An open cockpit on a motion platform has a clear screen that wraps round behind its two seats.

Take x rearward and y sideways from the cockpit's origin.
- The screen stands in a groove in a wooden deck, 6 mm wide and 12 mm deep.
- The groove's middle runs back at y = ±724 mm from x = 720 mm. It turns through two corners of 340 mm radius and crosses at x = 1,215 mm.
- The screen should rise at least 180 mm above the deck, with no frame or posts along its top.
- It carries only its own weight, in bursts of 5 m/s² along x and along y.
- Riders may touch it, so it must not splinter like glass.
- Two a year, for indoor use.

Acrylic is clear, light and safer to touch than glass. A 4 mm sheet leaves 1 mm on each side in the groove for a bed of silicone, which holds it without screws or drilled holes.

The pane is 214 mm high: 12 mm stand in the groove and 202 mm show. One piece covers the sides, both corners and the back, so there are no joints in view. Laid flat it is 2 × 155 + 2 × 534 + 768 = 2,146 mm long. It is cut flat by laser, then warmed and bent at the corners.

Cold bending won't do. At 340 mm radius the surface would be strained by 2 / 340 = 0.6 %, which leaves about 19 MPa in it for good, and acrylic crazes under such a load.

The wrapped shape stiffens the free top edge. The pane weighs about 2.2 kg, so a burst along one axis brings only 11 N, and along both at once 16 N.

The part in CadQuery (millimetres):

```python
"""Rear window."""

import cadquery as cq

TAIL_TOP = 2808
REAR_DECK_T = 30
GLASS_T, GLASS_TOP, GLASS_Y = 4, 3040, 724
WIND_SCREEN_X = (720, 1215)
WIND_SCREEN_R = 340
GROOVE = 12


def wind_screen_block(grow, start, height):
    return (
        cq.Workplane("XY", origin=(start, 0, 0))
        .rect(WIND_SCREEN_X[1] + grow - start, 2 * (GLASS_Y + grow), centered=(False, True))
        .extrude(height)
        .edges("|Z and >X")
        .fillet(WIND_SCREEN_R + grow)
    )


def wind_screen(thickness, start, height):
    outer = wind_screen_block(thickness / 2, start, height)
    return outer.cut(wind_screen_block(-thickness / 2, start, height))


WIND_SCREEN_Z = TAIL_TOP + REAR_DECK_T - GROOVE

result = wind_screen(GLASS_T, WIND_SCREEN_X[0], GLASS_TOP - WIND_SCREEN_Z)
```
